Inside a Pirani gauge tube, a fine tungsten coil, 0.42 mm across, is stretched along the axis. One end is fixed to a feedthrough pin; this part holds the other end and carries the current back.

- Datum: the tube's axis, and the plane of the pins' tips, with lengths measured away from the pins.
- The return pin is nickel-iron, 2 mm thick, centred 6.21 mm off the axis. It is bare for 8 mm behind its tip.
- The coil's far tail lies 0.21 mm off the axis, on the pin's side. It needs a landing from 68 to 70 mm.
- Keep at least 6 mm from the coil along its length, and stay inside the 31 mm bore.
- The coil pulls with 10 mN, and the current is 0.13 A.
- High vacuum: no glue, flux or plating. The joints must suit spot welding.

Half-hard nickel wire spot welds to the nickel-iron pin and to tungsten, and needs no plating in vacuum. Drawing and bending leave grease on it, so the rod is degreased before it is welded. One bend makes the whole part.

The wire is 2 mm thick. It lies against the outer side of the return pin, 8.21 mm off the axis, and laps it by 5 mm. That leaves 7 mm to a 0.42 mm coil and about 6 mm to the wall. The long leg is 74 mm to the centre of the short one, which turns in towards the axis for 8 mm. The wire's cut end then faces the tail and gives it exactly the 2 mm landing.

The bend's inside radius is one wire diameter, 2 mm.

The coil's 10 mN bends the 69 mm cantilever by less than 0.01 mm, so its tension isn't lost. The rod's own weight matters more: about 1 MPa at the root for each g of shock.

The part in FreeCAD (millimetres):

```python
"""Support rod: z = 0 at its welded end, 5 mm behind the pins' tips, and x = 0 on the long leg's own axis, 8.21 mm off the tube's.

The rod runs toward -z, away from the pins, and +x points to the tube's axis.
"""

import FreeCAD as App
import Part
from FreeCAD import Vector

PIN_D = 2
PIN_GAP = 5
FILAMENT_SPAN = 68
FILAMENT_D = 0.42
EYELET_X = -(FILAMENT_D + PIN_D + PIN_GAP) / 2  # the filament lies on the tube's axis, against the outer side of the first pin
PINS_X = [EYELET_X + side * PIN_GAP / 2 for side in (1, -1)]
ROD_X, ROD_LAP, ROD_BEND = PINS_X[1] - PIN_D, 5, 3
ROD_L, ROD_TIP = ROD_LAP + FILAMENT_SPAN + PIN_D / 2, -ROD_X - FILAMENT_D / 2

bend_start = Vector(0, 0, ROD_BEND - ROD_L)
bend_end = Vector(ROD_BEND, 0, -ROD_L)
bend_centre = Vector(ROD_BEND, 0, ROD_BEND - ROD_L)

shank = Part.makeCylinder(PIN_D / 2, ROD_L - ROD_BEND, Vector(0, 0, 0), Vector(0, 0, -1))
section = Part.Face(Part.Wire(Part.makeCircle(PIN_D / 2, bend_start, Vector(0, 0, -1))))
bend = section.revolve(bend_centre, Vector(0, -1, 0), 90)
tip = Part.makeCylinder(PIN_D / 2, ROD_TIP - ROD_BEND, bend_end, Vector(1, 0, 0))
rod = shank.multiFuse([bend, tip]).removeSplitter()

result = rod
Part.show(result)
```
